- Two of the four sides of a splash-proof box round a circuit board. A second angled piece closes the other two sides, and both are welded to each other and to the steel sheet below.
- Datum: middle of the board, z from the sheet. The box's outer faces are at x ±68, y -170 and y +142 mm; this piece makes the sides at x = -68 and y = -170.
- The lid's underside is at z = 91.6. Its 6 mm foam gasket should be squeezed by about 30%.
- A thick supply cable leaves through the y = -170 side at x = -12, z = 18, in a grommet for a 20.5 mm hole.
- Up to four thin cables leave through the x = -68 side at y = -50, -18, 50 and 95, z = 70, in grommets for 12.5 mm holes.
- Vibration and spray. 200 a year.

With one bend, a single strip makes two sides and saves a welded corner. I use 1.52 mm S235, thin enough for the grommets and thick enough to seam-weld to the sheet. The inner bend radius equals the thickness.

The short leg runs the full 136 mm. The long one is 310.5 mm, one thickness less than the box, so it butts against the inside of the other piece. Each corner then has an edge to weld along.

Height follows from the gasket. At 87.5 mm the wall leaves 4.1 mm under the lid, which squeezes the 6 mm foam by 32%.

All five holes are laser-cut in the flat, before bending. The supply hole keeps 7.7 mm of metal above the weld, and the small ones 11 mm below the rim. The box is powder-coated inside and out with its weldment.

The part in FreeCAD (millimetres):

```python
"""Zone supply wall."""

import math
import FreeCAD as App
import Part
from FreeCAD import Vector

T15 = 1.52
DRIVE_PORTS = [(34, 26 * k - 91) for k in range(8)]
SUPPLY_PORT, LINK_PORT, AUX_PORTS, SENSOR_PORTS = (-12, -98), (-38, 95), [(-38, y) for y in (-50, -18, 50)], [(18 * k - 34, 112) for k in range(5)]
ZONE_PORTS = dict(enumerate([SUPPLY_PORT, *DRIVE_PORTS, LINK_PORT, *AUX_PORTS, *SENSOR_PORTS], 1))  # by the number of the socket
ZONE_BOX = (-68, -170, 68, 142)
BOX_H = 87.5
ENTRY_Z = 70
ENTRY_HOLE = 12.5
SUPPLY_Z = 18
SUPPLY_HOLE = 20.5


def bent_angle(first, second, t, radius):
    """Section of a bent L with its outer corner at the origin."""
    outer = radius + t
    inner_mid = outer - radius * math.sqrt(0.5)
    outer_mid = outer - outer * math.sqrt(0.5)
    foot = Part.makePolygon([Vector(outer, 0, 0), Vector(first, 0, 0), Vector(first, t, 0), Vector(outer, t, 0)])
    inner_bend = Part.Arc(Vector(outer, t, 0), Vector(inner_mid, inner_mid, 0), Vector(t, outer, 0)).toShape()
    leg = Part.makePolygon([Vector(t, outer, 0), Vector(t, second, 0), Vector(0, second, 0), Vector(0, outer, 0)])
    outer_bend = Part.Arc(Vector(0, outer, 0), Vector(outer_mid, outer_mid, 0), Vector(outer, 0, 0)).toShape()
    return Part.Face(Part.Wire([*foot.Edges, inner_bend, *leg.Edges, outer_bend]))


def cable_entry(box, port):
    """Where the cable of a socket passes the outside of the nearest wall, or the supply cable that of the y0 wall, and its way out."""
    (x0, y0, x1, y1), (x, y) = box, port
    if port == SUPPLY_PORT:
        return (x, y0, SUPPLY_Z), (0, -1, 0)
    walls = [((x0, y, ENTRY_Z), (-1, 0, 0)), ((x1, y, ENTRY_Z), (1, 0, 0)), ((x, y0, ENTRY_Z), (0, -1, 0)), ((x, y1, ENTRY_Z), (0, 1, 0))]
    return min(walls, key=lambda wall: math.dist(wall[0][:2], port))


box = ZONE_BOX
ports = ZONE_PORTS

x0, y0, x1, y1 = box
section = bent_angle(x1 - x0, y1 - y0 - T15, T15, T15)
wall = section.translated(Vector(x0, y0, 0)).extrude(Vector(0, 0, BOX_H))
for port in ports.values():
    at, out = (Vector(*v) for v in cable_entry(box, port))
    radius = (SUPPLY_HOLE if port == SUPPLY_PORT else ENTRY_HOLE) / 2
    wall = wall.cut(Part.makeCylinder(radius, 4 * T15, at - out * (2 * T15), out))

result = wall
Part.show(result)
```
